- A small friction block that gives a lamp's swivel a steady drag, so that the lamp stays where it is turned.
- It rubs on a zinc-plated steel shaft of 14 mm diameter, which turns slowly, up to 300° and back.
- Datum: the shaft's surface, outward along the brake's axis, which crosses the shaft's at right angles.
- It sits in a hole of 8.5 mm, threaded M10 x 1.5 further out.
- Five disc springs, 8 mm outside and 4.2 mm inside, press on its back with 145 N. The stack is 2.5 mm high as set and 2 mm when flat, at about twice the force.
- The discs ride on a 4 mm pin that stands 3.2 mm out of a 10 mm long set screw. The pin must never touch bottom.
- The screw's outer end must stay within 15 mm of the datum.
- Indoors, dry, ungreased. 8,000 a year.

Smooth drag on dry steel, without grease or noise, suits acetal, and a piece this small is moulded.

The face is a saddle of the shaft's 7 mm radius, with sides that reach 1 mm down round it. It therefore bears over about 50 mm², and 145 N gives some 3 MPa. A flat face would touch along a line and wear quickly. The saddle also keeps the pad from turning in its hole.

The pad is 8.3 mm across, 0.1 mm a side less than the hole, and 2.4 mm thick over the shaft's crown. Pad, springs and screw add up to 2.4 + 2.5 + 10 = 14.9 mm, just inside the limit.

With the discs flat, the pin reaches 3.2 - 2 = 1.2 mm into the pad. A recess 4.3 mm wide and 1.4 mm deep leaves it 0.2 mm clear, and 1 mm of acetal remains below.

A flat on the rim takes the gate, so its stub can't scrape the hole.

The part in OpenSCAD (millimetres):

```openscad
// Brake pad. Its saddle beds on the swivel shaft; the recess in its back clears the screw's pin even with the discs flat

$fn = 96;

pivot_d = 14;
brake_pin_d = 4;
brake_pad_d = 8.3;
brake_pad_t = 2.4;
brake_pad_flat = 3.8;
brake_recess = 1.4;
brake_saddle = 1;
eps = 0.01;

module shaft() {
    translate([0, 0, -pivot_d / 2])
        rotate([0, 90, 0])
            cylinder(d = pivot_d, h = pivot_d, center = true);
}

module flat() {
    translate([brake_pad_flat, -brake_pad_d, -brake_pad_d])
        cube([brake_pad_d, 2 * brake_pad_d, 2 * brake_pad_d]);
}

module pad() {
    difference() {
        translate([0, 0, -brake_saddle])
            cylinder(d = brake_pad_d, h = brake_saddle + brake_pad_t);
        shaft();
        translate([0, 0, brake_pad_t - brake_recess])
            cylinder(d = brake_pin_d + 2 * 0.15, h = brake_recess + eps);
        flat(); // the gate's flat
    }
}

pad();
```
